Background: a small cemented lens sits in a brass cell that faces down towards the specimen. This part keeps it there. All depths are from the cell's open mouth.

Requirements:
- The lens is 12 mm in diameter and its lower rim lies 4.0 mm deep. Hold it without strain and without tilting it.
- The cell has an internal M13 x 0.5 thread, 3.2 mm deep. The bore around the lens is 12.05 mm.
- Leave at least 9.5 mm clear for the light, and reflect as little of it as possible.
- Nothing may stand out of the mouth.
- The lens must be removable for cleaning, from the mouth, with a simple tool.
- The only load is the light clamping force. Dry, dusty rooms.
- Quantity: 800 a year.

A screwed ring suits a lens that must come out again. It is turned from brass, which cuts a clean fine thread, and painted black against stray light.

The ring is 3.8 mm long, so with the lens clamped it stays 0.2 mm inside the mouth. The lower 2.4 mm carries the M13 x 0.5 thread and lies wholly within the cell's thread. Above that a plain nose, 11.9 mm in diameter and 1.4 mm long, reaches past the thread to the lens. It bears all round near the edge of the glass, so the push is even.

The bore is 10 mm, which leaves more than the light needs and still gives the nose a workable wall. A slot 1.2 mm wide and 0.6 mm deep crosses the lower face, so a flat blade turns the ring from the mouth.

The part in CadQuery (millimetres):

```python
"""Objective ring. Z = 0 is the nose's end, against the lens; the cell's open mouth is at Z = -4.0."""

import cadquery as cq

KEY_SLOT = 1.2
CELL_D = 14.7
CELL_RING_THREAD = 13
CELL_RING_L, CELL_RING_NOSE, CELL_RING_BORE = 3.8, 1.4, 10
OBJECTIVE_D = 12


def objective_ring_blank():
    return (
        cq.Workplane("XY", origin=(0, 0, -CELL_RING_L))
        .circle(CELL_RING_THREAD / 2)
        .extrude(CELL_RING_L - CELL_RING_NOSE)
        .faces(">Z")
        .workplane()
        .circle((OBJECTIVE_D - 0.1) / 2)
        .extrude(CELL_RING_NOSE)
        .faces(">Z")
        .workplane()
        .hole(CELL_RING_BORE)
    )


key_slot = cq.Workplane("XY", origin=(0, 0, -CELL_RING_L)).box(CELL_D, KEY_SLOT, KEY_SLOT)

result = objective_ring_blank().cut(key_slot)
```
